This is the front of a machine cabinet, 870 mm wide with 15 mm rounded upright corners; no fastener may show. 60 a year.

Datum: centre line, lower end of the frame's posts, front plane.
- Powder-coated steel frame behind: 820 mm over the posts, 1383.5 mm high.
- Chamber flange, 540 x 530 with R35 corners, passes through at height 882.
- Lower door opening: 570 x 520, from height 40.
- At height 1253: touch panel cut-out 164 x 116 at x −174, 22 mm stop button at x 0, switch box 128 x 102 at x 174.
- M12 sensor at x −200, height 1164.5.
- M20 conduit fitting on the right side, 68 back, height 662.
- Side doors with rims 18 mm deep start 103 mm back, after a 3 mm gap. The right one shuts against this part, clear of sills 40 mm high at top and bottom. The left one hinges here, its pivot 12 mm from its edge and 10 mm deep.

No visible fasteners means that the face and both corners should be one sheet, welded to the frame from inside. I use 1.5 mm DC01, laser-cut and folded, then powder coated with the frame.

The sheet wraps 100 mm round each side and turns in 18 mm as a jamb, as deep as the door rims. On the right it turns once more into a 15 mm ledge, on which the door shuts; the ledge is cut away for 43 mm at both ends to clear the sills. On the left there is no ledge: the rim's corner swings 14.4 mm round its pivot, 6 mm deeper than at rest, and would strike one.

The flange hole is 543 x 533, so 1.5 mm stays free all round for welding tolerance. Folding runs from the jambs inward. The blank is too large to tumble, so its edges are broken by hand first.

The part in FreeCAD (millimetres):

```python
"""Front skin. It is built up from the posts' lower end; HEIGHT, the _Z sizes and the _AT points count from the floor, 90 lower."""

import math

import FreeCAD as App
import Part
from FreeCAD import Vector

FRONT = Vector(0, -1, 0)
RIGHT = Vector(1, 0, 0)

WIDTH = 870
HEIGHT = 1475
SKIRT_Z = 90
SHEET = 1.5  # skins and doors; the inside bend radius is one thickness
CORNER_R = 15
RETURN = 100  # how far a skin wraps round the side
LIP = 15  # the ledge that a door shuts on
EAVES_Z = HEIGHT - SHEET
SKIN_AT = Vector(0, 0, SKIRT_Z)
PANEL_HOLE = {12: 12.5, 14.29: 14.6, 15.88: 16.2, 16: 16.5, 20: 20.5, 22: 22.3, 30: 30.5}  # by a fitting's thread; 22 is that of IEC 60947-5-1
AXIS_Z = 972  # centre of chamber, door and viewport
FLANGE_W, FLANGE_H, FLANGE_R = 540, 530, 35
FLANGE_AT = Vector(0, 0, AXIS_Z)
GAP = 3
PAN = 18  # depth of a door's folded rim
OPENING_W, OPENING_H, OPENING_Z = 570, 520, 130
TUBE = 40
DOOR_H = 535
FLAG_X = -200
FLAG_W = 18
FLAG_H = 26
SENSOR_AT = Vector(FLAG_X, 0, AXIS_Z + DOOR_H / 2 + FLAG_H - FLAG_W / 2 - 2)
ELBOW_AT = Vector(WIDTH / 2, 68, 752)
CONTROL_X, CONTROL_Z = 174, 1343
PANEL_CUT_W = 164
PANEL_CUT_H = 116
PANEL_AT = Vector(-CONTROL_X, 0, CONTROL_Z)
STOP_AT = Vector(0, 0, CONTROL_Z)
RECESS_W, RECESS_H = 128, 102
RECESS_AT = Vector(CONTROL_X, 0, CONTROL_Z)


def block(x0, x1, y0, y1, z0, z1):
    return Part.makeBox(x1 - x0, y1 - y0, z1 - z0, Vector(x0, y0, z0))


def drill(d, at, way):
    """A cutter for a hole through the sheet at a point whose outside looks along way."""
    return Part.makeCylinder(d / 2, 3 * SHEET, at - SKIN_AT + way * SHEET, way * -1)


def outline(points):
    """A closed face through corners (u, v) or (u, v, radius)."""
    corners = [Vector(point[0], point[1], 0) for point in points]
    bends = []
    for i, point in enumerate(points):
        corner = corners[i]
        if len(point) == 2:
            bends.append((corner, None, corner))
            continue
        radius = point[2]
        back = corners[i - 1] - corner
        ahead = corners[(i + 1) % len(corners)] - corner
        back = back / back.Length
        ahead = ahead / ahead.Length
        half = back.getAngle(ahead) / 2
        middle = back + ahead
        middle = middle / middle.Length
        reach = radius / math.tan(half)
        bends.append((corner + back * reach, corner + middle * (radius / math.sin(half) - radius), corner + ahead * reach))
    edges = []
    for i, (start, middle, end) in enumerate(bends):
        if middle is not None:
            edges.append(Part.Arc(start, middle, end).toShape())
        edges.append(Part.LineSegment(end, bends[(i + 1) % len(bends)][0]).toShape())
    return Part.Face(Part.Wire(edges))


def slab(w, h, r, at):
    """A cutter for a window with round corners through the front, centred on a point."""
    x, y = w / 2, h / 2
    cutter = outline([(-x, -y, r), (x, -y, r), (x, y, r), (-x, y, r)]).extrude(Vector(0, 0, 3 * SHEET))
    cutter.Placement = App.Placement(at - SKIN_AT + Vector(0, 2 * SHEET, 0), App.Rotation(Vector(1, 0, 0), 90))
    return cutter


def folded(points, t):
    """The section of bent sheet: points run along one face, the metal lies to their left; a third number is the inside radius."""
    ways = []
    for a, b in zip(points, points[1:]):
        way = Vector(b[0] - a[0], b[1] - a[1], 0)
        ways.append(way / way.Length)
    near, far = [], []
    for point, a, b in zip(points, ways[:1] + ways, ways + ways[-1:]):
        turn, inside = a.cross(b).z, point[2] if len(point) == 3 else t
        other = Vector(point[0], point[1], 0) + Vector(-a.y - b.y, a.x + b.x, 0) * (t / (1 + a.dot(b)))
        bent = abs(turn) > 1e-6
        near.append((*point[:2], inside + t * (turn > 0)) if bent else point[:2])
        far.append((other.x, other.y, inside + t * (turn < 0)) if bent else (other.x, other.y))
    return near + far[::-1]


def skin(opening_h):
    """A face of the cabinet with round corners; both returns end in a jamb, the right one with a ledge for the side door."""
    x, jamb, high = WIDTH / 2, WIDTH / 2 - PAN, EAVES_Z - SKIRT_Z
    corner = CORNER_R - SHEET
    section = folded([(-jamb, RETURN), (-x, RETURN), (-x, 0, corner), (x, 0, corner), (x, RETURN), (jamb, RETURN), (jamb, RETURN + LIP)], SHEET)
    sheet = outline(section).extrude(Vector(0, 0, high))
    for z in (0, high - TUBE - GAP):  # the ledge clears the sills
        sheet = sheet.cut(block(jamb - SHEET, jamb + 2 * SHEET, RETURN - SHEET, RETURN + LIP, z, z + TUBE + GAP))
    return sheet.cut(block(-OPENING_W / 2, OPENING_W / 2, -SHEET, 2 * SHEET, OPENING_Z - SKIRT_Z, OPENING_Z - SKIRT_Z + opening_h))


front = skin(OPENING_H)
for cutter in (
    slab(FLANGE_W + 2 * SHEET, FLANGE_H + 2 * SHEET, FLANGE_R + SHEET, FLANGE_AT),
    slab(PANEL_CUT_W, PANEL_CUT_H, 1, PANEL_AT),
    slab(RECESS_W, RECESS_H, 1, RECESS_AT),
    drill(PANEL_HOLE[22], STOP_AT, FRONT),
    drill(PANEL_HOLE[12], SENSOR_AT, FRONT),
    drill(PANEL_HOLE[20], ELBOW_AT, RIGHT),
):
    front = front.cut(cutter)

result = front.removeSplitter()
Part.show(result)
```
